The stop switch of a tracked classroom robot needs a holder under the rear of its deck. One per robot, 3,000 a year.

Coordinates: x forward from the deck's centre, y left from the centre line, z up from the floor.

- Fix it under a flange whose lower face is at z = 88.5, using two existing M4 deck screws at x = -62.5 and -33, y = 69.5. The flange begins to curve down at y = 73.
- The switch has a 6 mm threaded neck, pointing rearward, with a nut. Its shoulder sits at x = -88, y = 56, z = 77.5.
- A control board lies below, ahead of x = -62, out to y = 64.5, with its top at z = 82.5.
- A motor lies behind x = -99, up to z = 70.

A thumb pushes the lever up or down with as much as 20 N, 20 mm behind the shoulder. It mustn't bend for good.

The screws face up and the switch faces rearward, so I need two faces at right angles: one strip of 2 mm 5052-H32, laser-cut, bent once at 2 mm inside radius and anodised.

The flat part lies against the flange, from z = 86.5 to 88.5, which leaves 4 mm above the control board. It is 14 mm wide, and its outer edge stops at y = 73, where the flange begins to curve. Behind the rear screw it steps 10 mm inboard, which centres the tab on the switch at y = 56.

The tab hangs down to z = 70, with its front face at x = -88 for the switch's shoulder and a 6.2 mm hole for the neck.

A 20 N push down acts about 45 mm behind the rear screw, so 900 N mm. Across that screw's hole 9.7 mm of width is left, which gives about 140 MPa, below the 190 MPa or so at which this sheet yields. The free corners are rounded to 3 mm for fingers.

The model, in FreeCAD:

```python
"""Switch bracket. The tongue's underside lies on z = 0, and the tab hangs from its rear end."""

import math

import FreeCAD as App
import Part
from FreeCAD import Vector

SHEET = 2
M4_HOLE = 4.3
DECK_TOP = 92.5
DECK_SCREWS_X, DECK_SCREW_Y = (-62.5, -33, 33, 62.5), 69.5
SIDE_TOP = DECK_TOP - SHEET
BRACKET_SCREWS = [(x, DECK_SCREW_Y) for x in DECK_SCREWS_X[:2]]
BRACKET_Z, BRACKET_W, BRACKET_BEND_R, BRACKET_CORNER_R = SIDE_TOP - 2 * SHEET, 14, 2, 3
BRACKET_FRONT, BRACKET_EDGE, BRACKET_KNEE, TAB_BOTTOM = -26, 73, -68, 70
SWITCH_X, SWITCH_Y, SWITCH_Z, SWITCH_HOLE = -88, 56, 77.5, 6.2  # the switch's shoulder bears on the tab's inner face


def bracket_tongue(end):
    """The switch bracket's flat, from its front back to x = end; x and y as in the product."""
    inner, outer, knee = SWITCH_Y - BRACKET_W / 2, SWITCH_Y + BRACKET_W / 2, BRACKET_KNEE
    jog = BRACKET_EDGE - outer
    outline = [(BRACKET_FRONT, inner + jog), (BRACKET_FRONT, BRACKET_EDGE), (knee, BRACKET_EDGE), (knee - jog, outer),
               (end, outer), (end, inner), (knee - jog / 2, inner), (knee + jog / 2, inner + jog)]
    wire = Part.makePolygon([Vector(x, y, 0) for x, y in outline + outline[:1]])
    flat = Part.Face(wire).extrude(Vector(0, 0, SHEET))
    corners = [e for e in flat.Edges if e.BoundBox.ZLength > SHEET / 2 and e.CenterOfMass.x > end + 1]
    flat = flat.makeFillet(BRACKET_CORNER_R, corners)
    for x, y in BRACKET_SCREWS:
        flat = flat.cut(Part.makeCylinder(M4_HOLE / 2, SHEET + 2, Vector(x, y, -1)))
    return flat


start = SWITCH_X + BRACKET_BEND_R
tongue = bracket_tongue(start)

# bend and tab
side = SWITCH_Y - BRACKET_W / 2
bottom = TAB_BOTTOM - BRACKET_Z
bend_r = BRACKET_BEND_R + SHEET
c = math.sqrt(0.5)
p1 = Vector(start, side, SHEET)
p2 = Vector(SWITCH_X - SHEET, side, -BRACKET_BEND_R)
p3 = Vector(SWITCH_X - SHEET, side, bottom)
p4 = Vector(SWITCH_X, side, bottom)
p5 = Vector(SWITCH_X, side, -BRACKET_BEND_R)
p6 = Vector(start, side, 0)
outer_mid = Vector(start - bend_r * c, side, -BRACKET_BEND_R + bend_r * c)
inner_mid = Vector(start - BRACKET_BEND_R * c, side, -BRACKET_BEND_R + BRACKET_BEND_R * c)
profile = Part.Wire([
    Part.Arc(p1, outer_mid, p2).toShape(),
    Part.LineSegment(p2, p3).toShape(),
    Part.LineSegment(p3, p4).toShape(),
    Part.LineSegment(p4, p5).toShape(),
    Part.Arc(p5, inner_mid, p6).toShape(),
    Part.LineSegment(p6, p1).toShape(),
])
tab = Part.Face(profile).extrude(Vector(0, BRACKET_W, 0))

bracket = tongue.fuse(tab).removeSplitter()
tab_corners = [e for e in bracket.Edges
               if abs(e.CenterOfMass.z - bottom) < 0.01 and abs(e.Length - SHEET) < 0.01]
bracket = bracket.makeFillet(BRACKET_CORNER_R, tab_corners)
switch_hole = Part.makeCylinder(SWITCH_HOLE / 2, SHEET + 2,
                                Vector(SWITCH_X - SHEET - 1, SWITCH_Y, SWITCH_Z - BRACKET_Z), Vector(1, 0, 0))

result = bracket.cut(switch_hole)
Part.show(result)
```
